Inside a mobile robot, eight of these stand round the edge of the base plate and hold up the top cover and an upright acrylic light band. Take the base plate's top as z = 0 and the band's inner face as x = 0, with x pointing outward: the base has two M6 threads at x = -22, 44 mm apart, the underside of the cover is at z = 221 with an M4 screw coming down at x = -22 over six of them, and another M4 screw comes through the band at z = 174. A technician may lean on the cover with 200 N over one post; the yearly need is 2,400.

One bent strip can be foot, upright and top flange at once. I use 4 mm S235, laser-cut, bent twice to a C and zinc plated. The thickness allows an M4 thread straight in the sheet, over five pitches, so neither screw needs a nut in a place that no hand can reach.

The upright's outer face lies at x = 0 and backs the light band. Foot and flange turn inward by 34 mm to meet the screws.

The foot is 60 mm wide for its two 6.6 mm holes. Above z = 30 the post tapers to 24 mm at z = 90. The 200 N act 20 mm from the middle of the upright. At its weakest section, beside the light band's thread, 200 x 20 / (20 x 4² / 6) gives 75 MPa, about a third of the steel's yield strength.

CAD program (CadQuery, mm):

```python
"""Cover post."""

import cadquery as cq

GROUND = 25  # ground clearance
TOP_Z = 255
TOP_T = 3
BAND_SCREW_Z = 205
COVER_POST_T, COVER_POST_W, COVER_FOOT_W, COVER_POST_LEG = 4, 24, 60, 34
COVER_POST_HOLE, COVER_FOOT_PITCH = 22, 44
STEEL = 6  # plate of the frame
FLOOR = GROUND + STEEL
CLEAR = {3: 3.4, 4: 4.5, 5: 5.5, 6: 6.6, 8: 9, 12: 12.5, 18: 18.5}
SIDES = (-1, 1)  # either side of the post's middle, along y


def symmetric(*points):
    """The corners of one half, followed by their mirror images."""
    return [*points, *[(-x, y) for x, y in reversed(points)]]


COVER_FOOT_HOLES = [(-COVER_POST_HOLE, side * COVER_FOOT_PITCH / 2) for side in SIDES]

height = TOP_Z - TOP_T - FLOOR
post = (
    cq.Workplane("XZ", origin=(0, COVER_FOOT_W / 2, 0))
    .polyline([
        (-COVER_POST_LEG, 0),
        (0, 0),
        (0, height),
        (-COVER_POST_LEG, height),
        (-COVER_POST_LEG, height - COVER_POST_T),
        (-COVER_POST_T, height - COVER_POST_T),
        (-COVER_POST_T, COVER_POST_T),
        (-COVER_POST_LEG, COVER_POST_T),
    ])
    .close()
    .extrude(COVER_FOOT_W)
)
post = post.edges("|Y").filter(lambda e: abs(e.Center().x + COVER_POST_T) < 0.01).fillet(COVER_POST_T)
post = post.edges("|Y and >X").fillet(2 * COVER_POST_T)

taper = (
    cq.Workplane("YZ")
    .polyline(symmetric((COVER_FOOT_W / 2, 0), (COVER_FOOT_W / 2, 30), (COVER_POST_W / 2, 90), (COVER_POST_W / 2, height)))
    .close()
    .extrude(-COVER_POST_LEG)
)
foot_holes = cq.Workplane("XY").pushPoints(COVER_FOOT_HOLES).circle(CLEAR[6] / 2).extrude(COVER_POST_T)
top_hole = cq.Workplane("XY", origin=(-COVER_POST_HOLE, 0, height)).circle(4 / 2).extrude(-COVER_POST_T)
band_hole = cq.Workplane("YZ", origin=(0, 0, BAND_SCREW_Z - FLOOR)).circle(4 / 2).extrude(-COVER_POST_T)

result = post.intersect(taper).cut(foot_holes).cut(top_hole).cut(band_hole)
```
